Give our classroom robot a face. The piece joins an ultrasonic ranger to the servo that turns it 90° each way, and pupils should take to it.

Datum: the pan axis, and the lower side of the servo's ears as z = 0. The servo hangs output down. Its case, 22.8 x 12.2 mm, reaches 16.7 ahead of the axis and 6.1 behind; its 2.2 mm ear holes lie 19.2 ahead and 8.6 behind.

The ranger's board, 47 x 22 mm, stands upright with its front 27.2 ahead of the axis and its centre at z = 14.5. Two cans, 16 across and 24 apart, look forward; four M3 holes form a 41 x 16 rectangle.

Stay between z = -5 and z = 55. A board's edge crosses 29 mm behind the axis, and the turning face must miss it. The head weighs about 30 g; the servo stalls at 0.15 N m. 5,000 a year.

An upright face and a level seat for the servo make an L. It is cut by laser from 3 mm black acrylic and bent hot along one line, which needs only a simple form at 5,000 a year and leaves the face's outline free. It gets ears, cheeks and a triangular nose.

The foot lies under the servo's ears, with a window 12.7 x 23.3 mm for the case. Separate screw holes would leave webs of about 1 mm that crack, so the 2.4 mm screw slots open into the window.

The bend has a 3 mm inside radius and ends at z = 3. The ranger's board begins at z = 3.5, so it lies flat on the face's back. The cans look out through 16.5 mm holes, and 3.4 mm holes take the M3 screws.

The face is at most 26.2 mm to either side of the axis, so at 90° it passes the board's edge with at least 2.8 mm to spare.

CAD program (CadQuery, mm):

```python
"""Face bracket. The pan axis is z, ahead is -y. The foot's underside is z = 0, so heights here are 3 more than the brief's, which start at the servo's ears."""

import math

import cadquery as cq

ACRYLIC_T = 3
SERVO_L = 22.8
SERVO_W = 12.2
SERVO_HOLES = 27.8
SERVO_AXIS = 6.1
SERVO_MID = SERVO_AXIS - SERVO_L / 2
LASER_M2, LASER_M3, LASER_PLAY = 2.4, 3.4, 0.5  # laser-cut holes and windows
FACE_Y = -30.2  # the face's front, from the pan axis
BEND_R = ACRYLIC_T
BEND_HALF = 23.6
EYE_H = 17.5
EYE_PITCH = 24
EYE_D = 16
RANGER_HOLES = (41, 16)
NOSE_DROP, NOSE_R, NOSE_TIP_R = 8, 3.6, 0.7  # a triangular hole, tip down
BROW, EAR_INNER, EAR_OUTER = 12.7, 7.4, 23  # the ears' roots, from the point between the eyes
EAR = [(EAR_INNER, BROW), (13.2, 25), (22, 28.6), (25.8, 24.5), (EAR_OUTER, BROW)]
CHEEK = [(EAR_OUTER, BROW), (26.1, 2), (BEND_HALF, BEND_R + ACRYLIC_T - EYE_H)]
FOOT = [(BEND_HALF, FACE_Y + BEND_R + ACRYLIC_T), (13, 8.5), (0, 16)]

FACE_PLANE = cq.Plane(origin=(0, FACE_Y + ACRYLIC_T, EYE_H), xDir=(1, 0, 0), normal=(0, -1, 0))  # the face's back


def face_half():
    """One half of the face, from the brow round the ear and cheek to the bend; the point between the eyes is the origin."""
    half = cq.Workplane(FACE_PLANE).moveTo(0, BROW).lineTo(*EAR[0]).radiusArc(EAR[1], 24)
    for end in EAR[2:]:
        half = half.tangentArcPoint(end, relative=False)
    return half.threePointArc(*CHEEK[1:]).lineTo(0, CHEEK[-1][1]).close().extrude(ACRYLIC_T)


def make_face():
    eyes = (
        cq.Workplane(FACE_PLANE)
        .rarray(EYE_PITCH, 1, 2, 1)
        .circle((EYE_D + LASER_PLAY) / 2)
        .extrude(ACRYLIC_T)
    )
    ranger_holes = (
        cq.Workplane(FACE_PLANE)
        .rarray(*RANGER_HOLES, 2, 2)
        .circle(LASER_M3 / 2)
        .extrude(ACRYLIC_T)
    )
    nose_half = NOSE_R * math.cos(math.radians(30))
    nose_top = NOSE_R / 2 - NOSE_DROP
    nose = (
        cq.Workplane(FACE_PLANE)
        .polyline([(0, -NOSE_DROP - NOSE_R), (nose_half, nose_top), (-nose_half, nose_top)])
        .close()
        .extrude(ACRYLIC_T)
        .edges("|Y")
        .fillet(NOSE_TIP_R)
    )
    return face_half().mirror("YZ", union=True).cut(eyes).cut(ranger_holes).cut(nose)


def make_foot():
    # the sides leave the bend square to it
    dx, dy = FOOT[0][0] - FOOT[1][0], FOOT[1][1] - FOOT[0][1]
    side_r = (dx**2 + dy**2) / (2 * dx)
    window = (
        cq.Workplane("XY", origin=(0, SERVO_MID, 0))
        .rect(SERVO_W + LASER_PLAY, SERVO_L + LASER_PLAY)
        .extrude(ACRYLIC_T)
        .edges("|Z")
        .fillet(0.4)
    )
    # the screws' slots open into the window: a web would crack
    slots = (
        cq.Workplane("XY", origin=(0, SERVO_MID, 0))
        .slot2D(SERVO_HOLES + LASER_M2, LASER_M2, 90)
        .extrude(ACRYLIC_T)
    )
    return (
        cq.Workplane("XY")
        .moveTo(*FOOT[0])
        .radiusArc(FOOT[1], -side_r)
        .threePointArc(FOOT[2], (-FOOT[1][0], FOOT[1][1]))
        .radiusArc((-BEND_HALF, FOOT[0][1]), -side_r)
        .close()
        .extrude(ACRYLIC_T)
        .cut(window)
        .cut(slots)
    )


bend = (
    cq.Workplane("XZ", origin=(0, FOOT[0][1], 0))
    .rect(2 * BEND_HALF, ACRYLIC_T, centered=(True, False))
    .revolve(90, (0, ACRYLIC_T + BEND_R), (-1, ACRYLIC_T + BEND_R))
)

result = make_foot().union(bend).union(make_face())
```
